At each end of a window cleaning robot's raised spine, a short grille lets out damp fan air. It sits in a flat wall 2 mm thick that leans back by 14° and meets a recess floor 66.4 mm above the glass; from the same datum, the opening reaches from 63.4, below that floor, up to 75.15, and is 32.3 mm wide at its foot and about 31 at its top. The grille needs at least 70 mm² of free area and no gap wider than 2 mm, so that drops and grit stay out of the fan's room. It carries no load, must not fall outward, and 120,000 are used a year.

The opening is low and wide, so two long slots use it better than a row of short ones. Each is 27 mm long and 1.5 mm high, and together they give 80 mm². The lower one starts 1.85 mm above the floor at the wall's foot. That is no sill against drops at the upper end: on an upright pane the grille there looks up, and the wall's lean leads drops from the recess floor on to the slots. A small drop can bridge a slot of 1.5 mm and stay out, but running water gets in, so the manual must forbid work in rain.

The piece is moulded in ABS and drawn along the robot. Slots cut in that direction leave the mould freely, whereas the cover's own upward pull would have needed a slide for them.

A plate 2.05 mm thick fills the wall with 0.09 mm of play at each side of its foot and 0.15 near its top. Its flange, 1.2 mm thick, lies behind the wall and laps it by 1.7 mm at each side of the foot and 0.65 mm at the top, so the grille can't come out forward; glue keeps it from going back. The foot ends at 64.6, out of sight below the floor.

The part in build123d (millimetres):

```python
"""End vent."""

import math
from build123d import *

WALL = 2
BAY_X = 62
BAY_Z = 66.4
BAY_LEAN = 14
END_VENT_HALF, END_VENT_Z = 16, 75
VENT_FLANGE = 1.2


def cos(angle):
    return math.cos(math.radians(angle))


def polygon(points):
    return Face(Wire.make_polygon(points))


def end_wall(depth):
    """The plane that lies depth behind the upper bay's inner wall; its normal looks into the bay."""
    return Plane((BAY_X - depth / cos(BAY_LEAN), 0, BAY_Z), x_dir=(0, 1, 0), z_dir=(cos(BAY_LEAN), 0, cos(90 - BAY_LEAN)))


def end_vent_outline(grow, lap=0, foot=BAY_Z - WALL + 0.2):
    half, top = END_VENT_HALF + grow + lap, END_VENT_Z + grow
    x = BAY_X - 10
    face = polygon([(x, -half, foot), (x, half, foot), (x, half - 0.6, top), (x, 0.6 - half, top)])
    return Solid.extrude(face.fillet_2d(1 + grow, face.vertices().group_by(Axis.Z)[-1]), (15, 0, 0))


between = lambda solid, a, b: solid.split(end_wall(a), Keep.BOTTOM).split(end_wall(b), Keep.TOP)
with BuildPart() as vent:
    add(between(end_vent_outline(0), 0.05, WALL + 0.1))
    add(between(end_vent_outline(0.8, 1), WALL + 0.05, WALL + 0.05 + VENT_FLANGE))
    with BuildSketch(Plane.YZ.offset(BAY_X - 10)):
        with Locations((0, BAY_Z + 2.6), (0, BAY_Z + 6)):
            SlotOverall(2 * END_VENT_HALF - 5, 1.5)
    extrude(amount=15, mode=Mode.SUBTRACT)

result = vent.part
```
